Users of a laboratory instrument change a tubular trap from the rear, by hand and without tools. This closure keeps the trap's seal in place, closes the end against the room and lets gas at 3 bar reach the trap's open end.

All distances are along the axis from the end face of a fixed brass mouthpiece, outward positive.
- Mouthpiece: 18 mm outside diameter; M10 × 1 thread from −1.2 to −9, then a 9 mm bore to −22.
- At −22 an O-ring round the trap lies in a 5.7 mm pocket and must not creep out.
- Gas enters the 9 mm bore from one side at −17.
- A recess in the end face, 12.5 × 1.2 deep, takes a 9 × 1.5 O-ring.
- Trap: 3.2 mm diameter, open end at +15.3.

The closure may stop at any angle. 120 a year.

The trap stands 15.3 mm out of the mouthpiece, so the closure has to be hollow and blind. It is turned from 303 stainless, which runs well against the brass thread, and passivated.

A 4.8 mm bore ends at +17, leaving 1.7 mm beyond the trap and 0.8 mm all round it for gas. The 18 mm grip is 20 mm long, knurled, with a 3 mm end wall. Its shoulder closes the O-ring recess: the 1.5 mm ring is squeezed to 1.2.

An 8 mm nose reaches to −21.9, 0.1 mm short of the pocket, so it keeps the trap's ring in without crushing it. A 2 mm cross hole at −17 links the bore to the 0.5 mm space round the nose. Gas can run round that space, so the hole need not face the inlet.

At 3 bar over the 12.5 mm recess the thrust is 37 N, light work for 5 mm of M10 thread.

The part in CadQuery (millimetres):

```python
"""Trap nut."""

import cadquery as cq

TRAP_THREAD = 10
TRAP_RELIEF = 1.5
BOSS_L = 70
BOSS_D = 18
BOSS_FLOOR = 48
BOSS_PORT_Z = 53
BOSS_THREAD = 9
TRAP_NUT_L = 20
TRAP_NUT_NOSE = 8
TRAP_NUT_BORE = 4.8
TRAP_NUT_END = 3


def turned(*profile):
    """A body about z through (diameter, z) corners."""
    return (
        cq.Workplane("XZ")
        .polyline([(d / 2, z) for d, z in profile])
        .close()
        .revolve(360, (0, 0, 0), (0, 1, 0))
    )


def make_trap_nut():
    """A blind, knurled hand nut; its tip keeps the trap's ring in the boss, which is the brass mouthpiece. The boss's end face lies at z = 70, and z points outward. Gas passes between the boss's port and the trap's end through a cross hole and the bore. The knurl is not drawn."""
    tip, end, core = BOSS_FLOOR + 0.1, BOSS_L + TRAP_NUT_L, TRAP_THREAD - 1.4
    start = BOSS_L - BOSS_THREAD + 1.5
    nut = turned(
        (TRAP_NUT_BORE, tip),
        (TRAP_NUT_NOSE, tip),
        (TRAP_NUT_NOSE, start),
        (TRAP_THREAD, start + 1),
        (TRAP_THREAD, BOSS_L - TRAP_RELIEF),
        (core, BOSS_L - TRAP_RELIEF),
        (core, BOSS_L),
        (BOSS_D, BOSS_L),
        (BOSS_D, end - 1),
        (BOSS_D - 2, end),
        (0, end),
        (0, end - TRAP_NUT_END),
        (TRAP_NUT_BORE, end - TRAP_NUT_END),
    )
    cross_hole = (
        cq.Workplane("YZ", origin=(0, 0, BOSS_PORT_Z))
        .circle(2 / 2)
        .extrude(TRAP_NUT_NOSE / 2)
    )
    return nut.cut(cross_hole)


result = make_trap_nut()
```
